An air cylinder presses trim collars onto perfume bottles, and this part hangs it from the round rod that holds it in the machine. Everything lies on one vertical axis. The rod is 25 mm in diameter; below its shoulder an M12 stud sticks out 22 mm, with the first 4 mm relieved. The cylinder's top face is 56 mm square and has four M6 threads, 12 mm deep, on a 38 mm square. Each stroke pushes the cylinder up with as much as 750 N, 40 times a minute. One is needed per machine, 20 a year.

A square of aluminium plate does this job: 56 mm, flush with the cylinder, with rounded corners, milled and drilled from one side.

The thickness follows from the stud. It gives 18 mm of thread, one and a half diameters, which suits aluminium. At 25 mm thick the plate swallows the 22 mm stud and leaves 3 mm, so the stud's end never touches the cylinder. The upward push goes straight into the rod's shoulder and does not load the thread.

Bending hardly counts. Even with 750 N taken at the middle of a 38 mm span, the section beside the M12 hole sees under 2 MPa.

Four 6.6 mm holes pass M6 x 35 screws, which reach 10 mm into the cylinder. Their heads sit on the top face, 9 mm clear of the rod, so they need no recess.

The model, in build123d:

```python
"""Press adaptor."""

from build123d import *

METRIC = {
    3: (0.5, 3.4, 2.5, 5.5, 5.7, 5.5, 2, 2.4),
    4: (0.7, 4.5, 3, 7, 7.6, 7, 2.8, 3.2),
    5: (0.8, 5.5, 4, 8.5, 9.5, 8, 3.5, 4.7),
    6: (1, 6.6, 5, 10, 10.5, 10, 4, 5.2),
    8: (1.25, 9, 6, 13, 14, 13, 5.3, 6.8),
    10: (1.5, 11, 8, 16, 17.5, 16, 6.4, 8.4),
    12: (1.75, 13.5, 10, 18, 21, 18, 7.5, 10.8),
    16: (2, 17.5, 14, 24, 28, 24, 10, 14.8),
}
CLEAR = {d: row[1] for d, row in METRIC.items()}
UP = (0, 0, 1)
HANGING = (Align.CENTER, Align.CENTER, Align.MAX)
CUT = Mode.SUBTRACT
SEAT_CYLINDER = (35.5, 87, 22, 5, 10, 6, 6, 50)
PRESS_CYLINDER = (56, 95, 38, 6, 12, 7, 8, 50)
ADAPTOR_T = 25
ADAPTOR_RECESS = 8


def grid(xs, ys, z=0):
    return [Pos(x, y, z) for x in xs for y in ys]


def square(pitch, z=0):
    return grid((-pitch / 2, pitch / 2), (-pitch / 2, pitch / 2), z)


def slab(width, depth, z0, z1, radius, at=(0, 0), mode=Mode.ADD):
    """A rectangle with round corners, from z0 to z1."""
    with BuildSketch(Plane.XY.offset(z0), mode=Mode.PRIVATE) as outline:
        with Locations(at):
            RectangleRounded(width, depth, radius)
    extrude(outline.sketch, z1 - z0, dir=UP, mode=mode)


def drill(d, depth, *places):
    """Holes that go down from the places."""
    with Locations(*places):
        Cylinder(d / 2, depth, align=HANGING, mode=CUT)


size = PRESS_CYLINDER

side, _, bolts, bolt, *_ = size
with BuildPart() as plate:
    slab(side, side, 0, ADAPTOR_T, side / 10)
    drill(12, ADAPTOR_T, Pos(0, 0, ADAPTOR_T))
    drill(CLEAR[bolt], ADAPTOR_T, *square(bolts, ADAPTOR_T))
    if size == SEAT_CYLINDER:
        drill(10, ADAPTOR_RECESS, *square(bolts, ADAPTOR_T))  # not cut here: only a smaller cylinder's screws have their heads under the rod

result = plate.part
```
